In a school contest a robot car drops this token from its nose. It hangs from a magnet by a coated steel plate, 8 × 16 × 1 mm with 2 mm corners, the 16 mm across the car, which the token must carry level with the poles. Through the plate's coat, 0.1 mm thick, the magnet holds with 1 N, and with 0.004 N when off. The datum is the magnet's axis at its pole face, x toward the tail. The housing's floor is 0.3 mm higher and has two holes, 2.5 mm wide and tapering 6°, at (7.6, ±6.6), to steady the token; it must not hang the wrong way round. The car's frame begins at x 22, and loose pieces 30 mm high pass beneath, with the floor 51 mm down. The token may weigh 20 g at most, and a crash pushes it sideways with up to 2.6 N. It falls 37 mm or so onto a mat, run after run. One per car, 5,000 a year.

The token has to be light, tough and sure to fall. I mould it in ABS as a bevelled block, 28.5 × 24 × 14.2 mm, hollow from below. With its plate it weighs about 5 g. It ends at x 18.8, 3 mm short of the frame, and leaves 37 mm beneath it.

The steel plate is glued flush into a recess in the top, where 1.3 mm of plastic remains below it. The plate sits 4.5 mm off the block's middle, toward the nose.

Two pegs, 2.2 mm across and 1.8 high, enter the housing's holes by 1.5 mm and keep the token from sliding under the sideways push. They taper by 6°, so they leave the holes without catching. If the token is turned round, they meet solid floor and keep the plate off the poles, so it should not hang.

The pegs don't keep the token from tipping. The crash's 2.6 N acts at its centre of mass, 5 mm below the poles and 5.3 mm below the holes, and tips it with 2.6 × 5.3 = 14 N mm. Through a coat of 0.1 mm the magnet's 1 N, 7.5 mm from its rim, resists with only 7.5 N mm, so with the plate as it is a crash can shake the token off. It takes 1.9 N to hold it. I therefore ask the plate's designer for a coat of 0.05 mm, which must be settled before the token is made: the pull goes roughly with the inverse square of the gap, so it rises toward 4 N, and half of that already resists with 2 × 7.5 = 15 N mm. The recess stays as it is. When off, the magnet then keeps 0.016 N at most, still well below the token's weight of 0.05 N. Worn to 0.03 mm, the coat would leave up to 0.044 N, so a token whose plate is worn that far must be replaced.

The mould parts at the widest line, 3 mm above the bottom, so both bevels come free.

The model, in CadQuery:

```python
"""Supply pack. z = 0 at its top face, level with the poles; x = 0 at the block's middle, so the magnet's axis is at x = -4.5."""

import math
import cadquery as cq

RELEASE_X = (-108.5, 92.3)
MAGNET_X = 11.8
KEEPER = (8, 16, 1)
KEEPER_CORNER = 2
KEEPER_PLAY = 0.5
TOKEN_PEGS = [(-7.6, s * 6.6) for s in (-1, 1)]
TOKEN_PEG = 2.2
TOKEN_PEG_H = 1.8
TOKEN_PEG_DRAFT = 6
PACK, PACK_X, PACK_BEVEL = (28.5, 24, 14.2), -115.8, 3
LEAD_IN = 0.3


def level(z):
    return cq.Workplane("XY", origin=(0, 0, z))


def pad(w, h, r):
    return cq.Sketch().rect(w, h).vertices().fillet(r)


def octagon(w, h, cut):
    x, y = w / 2, h / 2
    return [(x, cut - y), (x, y - cut), (x - cut, y), (cut - x, y),
            (-x, y - cut), (-x, cut - y), (cut - x, -y), (x - cut, -y)]


def token_pegs(places, z):
    angle = math.radians(TOKEN_PEG_DRAFT)
    top = TOKEN_PEG / 2 - TOKEN_PEG_H * math.tan(angle)
    peg = (
        cq.Workplane("XZ")
        .polyline([
            (0, 0),
            (TOKEN_PEG / 2, 0),
            (top + LEAD_IN * math.sin(angle), TOKEN_PEG_H - LEAD_IN * math.cos(angle)),
            (top - LEAD_IN, TOKEN_PEG_H),
            (0, TOKEN_PEG_H),
        ])
        .close()
        .revolve(360, (0, 0, 0), (0, 1, 0))
        .val()
    )
    return level(z).pushPoints(places).eachpoint(lambda loc: peg.moved(loc), True)


def pack_room():
    """The pack is hollow from below."""
    length, width, height = PACK
    return level(-height).placeSketch(pad(length - 7.4, width - 4.4, 1.5)).extrude(height - 2.3, taper=1)


length, width, height = PACK
keeper = (RELEASE_X[0] - MAGNET_X - PACK_X, 0)
keeper_pocket = (
    cq.Workplane("XY")
    .placeSketch(pad(KEEPER[0] + KEEPER_PLAY, KEEPER[1] + KEEPER_PLAY, KEEPER_CORNER))
    .extrude(-KEEPER[2])
    .translate((keeper[0], keeper[1], 0))
)

pack = (
    level(-height)
    .polyline(octagon(length - 5, width - 2, 1.2)).close()
    .workplane(offset=PACK_BEVEL)
    .polyline(octagon(length, width, 2)).close()
    .workplane(offset=height - 2 * PACK_BEVEL)
    .polyline(octagon(length - 0.25, width - 0.25, 2)).close()
    .workplane(offset=PACK_BEVEL)
    .polyline(octagon(length - 4, width - 3, 1.2)).close()
    .loft(ruled=True)
    .cut(pack_room())
    .union(token_pegs([(keeper[0] - x, y) for x, y in TOKEN_PEGS], 0))
    .cut(keeper_pocket)
)

result = pack
```
